Two Peltier elements are clamped between a cooling plate and a heat sink. Design the piece that fills the rest of that gap: it places the elements during assembly and keeps room air and the sink's heat away from the plate.

Datum is the centre of the stack. The plate is 110 mm in x by 126 in y, the sink 134 by 110, and they end up 4 mm apart. The elements are 40 x 40 x 4 mm, centred at (0, ±22). Each has two leads that leave towards +x, at y = -10 and y = 34. Four M3 clamp screws cross the gap at (±35, ±22).

The clamping force belongs to the elements, so this piece must not hold the faces apart. Expect 31 K between plate and sink when cooling, and a plate at about 65 °C when drying. We build 400 instruments a year, with one piece in each.

The piece must fill a 4 mm gap without taking the clamp load, which calls for soft foam. I start with 6 mm and let the clamp squeeze it by a third, so it touches both faces even if the gap varies a little.

The outline is 106 x 106 mm, 2 mm inside the area where plate and sink overlap. Two windows of 40.4 mm hold the elements with 0.2 mm of play per side and leave a 3.6 mm web between them. From each window a 10 mm slot runs out to the +x edge for the leads, which would otherwise be pinched under the plate. The clamp screws pass through 6 mm holes, so the foam doesn't drag on them as it is compressed.

The foam leaks about 0.04 W/mK x 0.0072 m² x 31 K / 0.004 m = 2.2 W, which the elements have to pump as well. Every cut goes straight through, so one rule die makes the whole shape.

The model, in FreeCAD:

```python
"""Peltier gasket."""

import FreeCAD as App
import Part
from FreeCAD import Vector

GASKET_T = 6
PLATE, PELTIER = (110, 126, 10), (40, 40, 4)
PELTIERS = [(0, -22), (0, 22)]
CLAMP_SCREWS = [(x, y) for x in (-35, 35) for _, y in PELTIERS]
SINK = (134, 110)


def pad(at, size, z0, z1):
    corner = Vector(at[0] - size[0] / 2, at[1] - size[1] / 2, z0)
    return Part.makeBox(size[0], size[1], z1 - z0, corner)


def flat(size, thickness, spots=(), d=3.2, r=0):
    p = pad((0, 0), size, 0, thickness)
    if r:
        corners = [e for e in p.Edges if abs(e.CenterOfMass.z - thickness / 2) < 0.01]
        p = p.makeFillet(r, corners)
    if spots:
        p = p.cut([Part.makeCylinder(d / 2, thickness, Vector(x, y, 0)) for x, y in spots])
    return p


p = flat((PLATE[0] - 4, SINK[1] - 4), GASKET_T, CLAMP_SCREWS, 6, 3)
for x, y in PELTIERS:
    p = p.cut(pad((x, y), (PELTIER[0] + 0.4, PELTIER[1] + 0.4), 0, GASKET_T))
    p = p.cut(Part.makeBox(PLATE[0] - x, 10, GASKET_T, Vector(x, y + 7, 0)))

result = p.removeSplitter()
Part.show(result)
```
